Turned by a hand knob, this screw moves a bronze nut with 12 mm of thread through 30 mm to work a vacuum valve; clockwise must push the nut away from the operator, in about 15 turns, and the valve must stay where it is left. Measured from the face of the thrust bearing (10 x 24 mm, in a 24.2 mm recess) that takes the push: toward the knob follow a 10 mm bush, a second bearing, and from 18.2 to 31 mm the knob's 10 mm bore, with a 4 mm dog-point screw at 23 mm; toward the valve the nut must be stopped at 5 mm, and the stem's 10.5 mm hollow, which the screw enters, ends at 52 mm with the valve open. Sealing needs an estimated 1.5 kN, and 5 N m against the shut stop makes about 6 kN; it is greased, in air, and 20 are made a year.

Fifteen turns for 30 mm ask for a 2 mm pitch, and clockwise pushes the nut away only if the thread is left-handed. On a 10 mm screw the thread climbs at 4°, shallow enough for friction to hold it.

A collar 5 mm thick does two jobs: one face bears on the thrust bearing, the other stops the nut. At 23 mm it backs nearly the whole bearing and clears the recess by 0.6 mm. A 7.4 mm relief, 4 mm long, lets the threading tool run out before it. This is the weakest section: 6,000 / 43 = 140 MPa of thrust and 63 MPa of twist, together about 180. 304L would be near its yield, so I turn the screw from aged 17-4PH.

The tip ends 49 mm before the bearing face, 3 mm short of the hollow's end. The 9.95 mm journal runs back 29 mm into the knob. A 4.1 mm socket, 2.5 mm deep, takes the dog point, so the knob drives by shape and not by friction.

The part in FreeCAD (millimetres):

```python
"""Left drive screw. Its tip, at the valve's end, is at z = 0; the thrust bearing's face is at z = 49, and the knob lies toward +Z."""

import FreeCAD as App
import Part
from FreeCAD import Vector

LEFT = 0
EDGE = 0.5
PIN_PLAY = 0.05
STROKE = 30
SCREW_D = 10
CAP_AT = 274
CAP_T = 10
NUT_L = 20
NUT_AT = CAP_AT + CAP_T
SCREW_RELIEF = (7.4, 4)
COLLAR_AT, COLLAR_D, COLLAR_T = NUT_AT + NUT_L + STROKE, 23, 5
SCREW_AT, SCREW_END, SET_SCREW_AT = 290, (368, 396), (362, 380)
SET_SOCKET = (4.1, 2.5)


def turned(profile):
    """Revolves (radius, z) points about Z."""
    points = [Vector(x, 0, z) for x, z in profile]
    face = Part.Face(Part.makePolygon(points + points[:1]))
    return face.revolve(Vector(0, 0, 0), Vector(0, 0, 1), 360)


side = LEFT

collar, socket, end = [at - SCREW_AT for at in (COLLAR_AT, SET_SCREW_AT[side], SCREW_END[side])]
r, neck, tail = SCREW_D / 2, SCREW_RELIEF[0] / 2, (SCREW_D - PIN_PLAY) / 2
part = turned([(0, 0), (r - 1, 0), (r, 1), (r, collar - SCREW_RELIEF[1]), (neck, collar - SCREW_RELIEF[1]), (neck, collar), (COLLAR_D / 2, collar), (COLLAR_D / 2, collar + COLLAR_T),
               (tail, collar + COLLAR_T), (tail, end - EDGE), (tail - EDGE, end), (0, end)])
part = part.cut(Part.makeCylinder(SET_SOCKET[0] / 2, SET_SOCKET[1], Vector(r - SET_SOCKET[1], 0, socket), Vector(1, 0, 0)))

result = part
Part.show(result)
```
